Please design the ring that protects one propeller of a small racing quadcopter. Measure from the rotor axis and from the top of the flat, 14 mm motor pad on which the part lies.

The motor sits on top of it, 14 mm across, with four M2 screws on a 9 mm circle passing through from below. These screws are M2 x 5, cross a 1.5 mm pad first, and need at least 2 mm in the motor. A clip 4 mm across turns at the shaft's end. The propeller is 50.8 mm in diameter.

Toward the frame's centre, circuit board corners stand 25.9 mm from the axis, normally 6 mm high but sometimes 8. From 15 mm up, a plate's edge lies 29.9 mm from the axis.

Expect 12 N downward on the rim in a crash. In anything harder, this part should give before the pad's plate, which yields at about 24 N. It's needed 4,000 times a year, without mould costs.

A stiff ring can run close to the propeller, so I turn a 7075 cup from bar and mill its windows; neither step needs a mould. The 54 mm bore leaves 1.6 mm round the blades. The ring's wall is 0.8 mm, and the lip flares to 58.5 mm, inside the neighbouring plate's edge.

Three spokes curve up from a 1 mm hub to a band 3.5 mm high. The hub's thickness leaves the motor screws 2.5 mm of thread. At the board corners the spoke's underside is 6.8 mm up. For taller boards the hub has eight screw holes, so the part can be turned by 45°.

Each spoke is 4.8 mm wide with 2.5 mm slots. One spoke alone would see 12 × 20 / 0.43 ≈ 560 MPa at its inner slot, above yield, so the ring has to spread the load to the others. I estimate yield at 19 N, below the plate's 24 N. Both need a test.

CAD program (build123d, mm):

```python
"""Guard."""

import math
from build123d import *

motor_pcd = 9
seat_d = 14
shaft_clear_d = 4.5
m2_clear_d = 2.2  # ISO 273 fine
guard_h = 15
ring_od = 58.5
ring_id = 54  # takes a 2 inch (50.8) propeller
band_h = 3.5
guard_wall = 0.8
hub_t = 1
foot_d = 16  # the underside stays flat to here, which thickens the spokes' roots
hub_holes = 8
bowl_r = 28.5  # the spokes curve up on this radius
belly_r = 27  # and their undersides on this
knee_r = 2
lip_edge_r = 0.3
spokes = 3
spoke_w = 4.8
spoke_root_r = 5.5
spoke_head_r = 3
spoke_slot_w = 2.5
spoke_slots = ((8, 18), (19.2, 25.2))  # from and to, off the axis


def guard_section():
    """Half section of the turned cup, x the radius and y the height: hub, bowl, band and bell mouth."""
    hub, foot, bore, lip = seat_d / 2, foot_d / 2, ring_id / 2, ring_od / 2
    flare = lip - bore

    def rise(radius, run):
        return radius - math.sqrt(radius**2 - run**2)

    inner_knee = (bore, hub_t + rise(bowl_r, bore - hub))
    outer_knee = (bore + guard_wall, rise(belly_r, bore + guard_wall - foot))
    with BuildSketch() as section:
        with BuildLine():
            Polyline((hub, hub_t), (shaft_clear_d / 2, hub_t), (shaft_clear_d / 2, 0), (foot, 0))
            RadiusArc((foot, 0), outer_knee, -belly_r)
            Line(outer_knee, (bore + guard_wall, guard_h - flare))
            RadiusArc((bore + guard_wall, guard_h - flare), (lip, guard_h - guard_wall), flare - guard_wall)
            Line((lip, guard_h - guard_wall), (lip, guard_h))
            RadiusArc((lip, guard_h), (bore, guard_h - flare), -flare)
            Line((bore, guard_h - flare), inner_knee)
            RadiusArc(inner_knee, (hub, hub_t), bowl_r)
        make_face()
        fillet(section.vertices().sort_by_distance(inner_knee)[0], knee_r)
        fillet(section.vertices().sort_by_distance(outer_knee)[0], knee_r + guard_wall)
        fillet(section.vertices().group_by(Axis.X)[-1], lip_edge_r)
    return section.sketch


def guard_windows():
    """The three windows in plan, running out beyond the ring."""
    with BuildSketch() as windows:
        Circle(ring_od / 2 + 2 * spoke_root_r)
        Circle(seat_d / 2, mode=Mode.SUBTRACT)
        with PolarLocations(0, spokes):
            Rectangle(ring_od, spoke_w, align=(Align.MIN, Align.CENTER), mode=Mode.SUBTRACT)
        fillet([v for v in windows.vertices() if Vector(v).length < seat_d], spoke_root_r)
    return windows.sketch


section, windows = guard_section(), guard_windows()
with BuildPart() as window_cut:
    extrude(windows, amount=guard_h - band_h, dir=(0, 0, 1))
    fillet(window_cut.edges().group_by(Axis.Z)[-1].filter_by(GeomType.LINE), spoke_head_r)
with BuildPart() as guard:
    revolve(Plane.XZ * section, Axis.Z)
    add(window_cut.part, mode=Mode.SUBTRACT)
    with BuildSketch():
        for start, end in spoke_slots:
            with PolarLocations((start + end) / 2, spokes):
                SlotOverall(end - start, spoke_slot_w)
        with PolarLocations(motor_pcd / 2, hub_holes):
            Circle(m2_clear_d / 2)
    extrude(amount=guard_h, mode=Mode.SUBTRACT)

result = guard.part
```
